- This cross member ties the two sprung drive units of a wheeled robot into its frame.
- Positions are from the middle of its length, the same on both sides.
- It fits between side rails whose inner faces are 794 mm apart; they are 25 x 25 tube, flush above and below.
- Each drive's spring housing has two 2 mm side plates, at 244 and 323 mm, welded to the front face and underside.
- A 25 x 25 rail butts against the front at 230.5 mm.
- On top: M5 for the equipment deck at 170 mm and for a wheel guard at 325 mm; an M6 earth stud at 285 mm, on the left only.
- Underneath: a rubber buffer with a 6 mm push-in stem at 283.5 mm.
- Worst load: 890 N upward from each tyre (3 g), acting 122.5 mm behind the centre line.
- Road spray reaches it. One per robot, 20 a year.

Twist and bending arrive together here. Each tyre twists the tube with 890 x 122.5 = 109 N m. If the bearer took the load alone, it would also bend with 890 x 113.5 = 101 N m at the buffer.

A closed square tube suits both, and 25 x 25 lies flush with the side rails. With both in full at the buffer's hole, a 1.5 mm wall sees at most about 160 MPa against S235's yield of 235. A 1.2 mm wall would see up to 195, which leaves little for the welds.

The tube is sawn square to 794 mm, because it butts against the rails' flat sides, and is drilled in a jig. The upper face has four 7 mm holes for M5 rivet nuts. The underside has two 6 mm holes for the buffers and one of 5 mm in the middle, which vents the welding and drains the tube. Every hole passes one wall only.

The model, in build123d:

```python
"""Bearer."""

from build123d import *

BASE_W = 850
BASE_D = 1000
BASE_Y = 70  # its middle lies behind the drive axle, so that the weight stands over the drive wheels
TOP_Z = 560  # upper face of the top panel
CLOTH = 0.5  # coated polyester
SKIRT_X, SKIRT_Y = BASE_W / 2 - 2 * CLOTH, BASE_D / 2 - 2 * CLOTH  # inner faces of the skirt, from its middle
CASTOR_H = 128
RIVET_NUT = {5: (7, 10, 1, 13, 5.5), 6: (9, 13, 1.5, 15.5, 6.5)}  # hole, head, head height, length, thread
RIVET_HOLE = {d: row[0] for d, row in RIVET_NUT.items()}
RIVET_HEAD = {d: row[2] for d, row in RIVET_NUT.items()}
TUBE, TUBE_R = 25, 2
LOW_WALL, HIGH_WALL, BEARER_WALL = 1.2, 1, 1.5
PLATE_T, SHEET_T = 3, 2
FRAME_X, FRAME_Y = SKIRT_X - SHEET_T, SKIRT_Y - SHEET_T  # outer faces
RAIL_X, RAIL_Y = FRAME_X - TUBE / 2, FRAME_Y - TUBE / 2  # centre lines
FRONT_RAIL_Y = BASE_Y - RAIL_Y
TOP_PLY = 5
LOW_Z = CASTOR_H + PLATE_T + TUBE / 2
HIGH_Z = TOP_Z - TOP_PLY - RIVET_HEAD[5] - TUBE / 2
BEARER_Y = -122.5
FRONT_BAY = BEARER_Y - FRONT_RAIL_Y - TUBE
VENT_HOLE = 5
END_SCREW_X, SIDE_SCREW_Y, DECK_SCREW_X = 120, 240, 170
BUFFER_STEM = (6, 8)
FACE_X = 296
ARM_X = FACE_X - TUBE / 2
GUARD_SCREW_X = 325
TRAY_SCREW_X = 100
PANEL_SCREW_X = (160, 198)
UP = (Align.CENTER, Align.CENTER, Align.MIN)
CUT = Mode.SUBTRACT
SIDES = (-1, 1)


def tube_section(size, wall, r):
    with BuildSketch() as section:
        RectangleRounded(size, size, r)
        RectangleRounded(size - 2 * wall, size - 2 * wall, r - wall, mode=CUT)
    return section.sketch


TOP, BOTTOM, INNER = (0, 0, 1), (0, 0, -1), (0, 1, 0)
PANEL_HOLES = [(-x, RIVET_HOLE[5], INNER) for x in PANEL_SCREW_X]
END_HOLES, DECK_HOLES = ([(s * x, RIVET_HOLE[5], TOP) for s in SIDES] for x in (END_SCREW_X, DECK_SCREW_X))
TRAY_HOLES = [(s * TRAY_SCREW_X, RIVET_HOLE[6], TOP) for s in SIDES]
DRIVE_HOLES = [hole for s in SIDES for hole in ((s * GUARD_SCREW_X, RIVET_HOLE[5], TOP), (s * ARM_X, BUFFER_STEM[0], BOTTOM))]
DRAIN = [(0, VENT_HOLE, BOTTOM)]
FRAME_TUBES = {
    "Front rail": (2 * RAIL_X, True, END_HOLES, LOW_WALL),
    "Side rail": (2 * RAIL_Y, True, [(s * BEARER_Y - BASE_Y, RIVET_HOLE[5], way) for s in SIDES for way in (TOP, BOTTOM)], LOW_WALL),
    "Lower rear rail": (2 * RAIL_X, True, TRAY_HOLES + PANEL_HOLES + DRAIN, LOW_WALL),
    "Bearer": (2 * RAIL_X - TUBE, False, DECK_HOLES + DRIVE_HOLES + DRAIN, BEARER_WALL),
    "Rear bearer": (2 * RAIL_X - TUBE, False, DECK_HOLES + TRAY_HOLES + DRAIN, LOW_WALL),
    "Castor rail": (FRONT_BAY, False, DRAIN, LOW_WALL),
    "Upper front rail": (2 * RAIL_X, True, END_HOLES, HIGH_WALL),
    "Upper side rail": (2 * RAIL_Y, True, [(s * SIDE_SCREW_Y, RIVET_HOLE[5], TOP) for s in SIDES], HIGH_WALL),
    "Upper rear rail": (2 * RAIL_X, True, END_HOLES + PANEL_HOLES, HIGH_WALL),
    "Mast rail": (2 * RAIL_Y - TUBE, False, DRAIN, HIGH_WALL),
    "Post": (HIGH_Z - LOW_Z - TUBE, False, [((LOW_Z - HIGH_Z) / 2 + TUBE, VENT_HOLE, TOP)], HIGH_WALL),
}


def frame_tube(length, mitred, holes, wall):
    with BuildPart() as tube:
        extrude(Plane.YZ * tube_section(TUBE, wall, TUBE_R), amount=(length + TUBE * mitred) / 2, both=True)
        if mitred:  # the long side lies at -y
            for side in SIDES:
                split(bisect_by=Plane((side * length / 2, 0, 0), z_dir=(-side, -1, 0)))
        for x, d, way in holes:
            with Locations(Plane((x, 0, 0), z_dir=way)):
                Cylinder(d / 2, TUBE, align=UP, mode=CUT)
    return tube.part


result = frame_tube(*FRAME_TUBES['Bearer'])
```
